Please design the small gear that turns a camera gimbal's roll arch. It sits on a motor shaft 4 mm in diameter, 10 mm long, with a flat 0.5 mm deep. Datum: the motor's end face.

It drives two plastic gear sectors lying face to face, from 4.6 to 12.6 mm above that face. Both are module 1, 20° pressure angle, 240 teeth to the full circle and 121 mm in tip radius. Their centre is 130 mm from the shaft. The ratio is 12 to 1. A spring turns the nearer sector against the opposite tooth flank, with 11.3 N at the pitch line, to take out backlash.

The motor peaks at 0.1 N m. A fixed plate stands 14 mm above the datum. It runs dry, outdoors. One per craft, 100 a year.

A ratio of 12 against 240 teeth gives 20 teeth, enough to avoid undercut at 20°. The pitch radius is 10 mm, so the motor's peak puts 10 N on a tooth and the spring adds 11.3. On a 4 mm sector that is about 17 MPa of root bending, which brass carries easily. Brass also runs dry against plastic and turns and hobs cleanly.

The teeth are 8 mm long, from 5 to 13 mm above the motor. They cover the farther sector fully and the sprung one over 3.6 mm. They are thinned by 0.08 mm so that the mesh never binds.

A hub 5 mm long lies next to the motor, with an M3 set screw onto the shaft's flat. At 14 mm it is smaller than the 17.5 mm root circle, so the hob runs out freely. It also passes the sectors' tips with 2 mm to spare.

The part in CadQuery (millimetres):

```python
"""Pinion."""

import math
import cadquery as cq

MODULE = 1
PINION_TEETH = 20
BACKLASH = 0.08
PINION_HUB_D, PINION_HUB_H, PINION_FACE = 14, 5, 8
ROLL_SHAFT_D = 4


def polar(r, angle):
    return r * math.cos(math.radians(angle)), r * math.sin(math.radians(angle))


def gear_outline(workplane, teeth):
    """Involute teeth, tooth 0 on +x."""
    pitch_r = MODULE * teeth / 2
    base_r, root_r, tip_r = pitch_r * math.cos(math.radians(20)), pitch_r - 1.25 * MODULE, pitch_r + MODULE
    involute = lambda r: math.tan(math.acos(base_r / r)) - math.acos(base_r / r)
    half = lambda r: math.degrees((math.pi * MODULE / 2 - BACKLASH) / (2 * pitch_r) + involute(pitch_r) - involute(max(r, base_r)))
    step = 360 / teeth
    wheel = workplane.moveTo(*polar(root_r, -half(root_r)))
    for k in range(teeth):
        up, down = ([polar(r, k * step + side * half(r)) for r in (root_r, pitch_r, tip_r)] for side in (-1, 1))
        wheel = (
            wheel.threePointArc(up[1], up[2])
            .lineTo(*down[2])
            .threePointArc(down[1], down[0])
        )
        if k < teeth - 1:
            wheel = wheel.lineTo(*polar(root_r, (k + 1) * step - half(root_r)))
    return wheel.close()


hub = cq.Workplane("XY").circle(PINION_HUB_D / 2).extrude(PINION_HUB_H)
wheel = gear_outline(cq.Workplane("XY", origin=(0, 0, PINION_HUB_H)), PINION_TEETH).extrude(PINION_FACE)
set_screw = (
    cq.Workplane("YZ", origin=(PINION_HUB_D / 2, 0, PINION_HUB_H / 2))
    .circle(1.5)
    .extrude(-PINION_HUB_D / 2)
)

pinion = (
    hub.union(wheel)
    .faces("<Z")
    .workplane(origin=(0, 0, 0))
    .hole(ROLL_SHAFT_D + 0.02)
    .cut(set_screw)
)

result = pinion
```
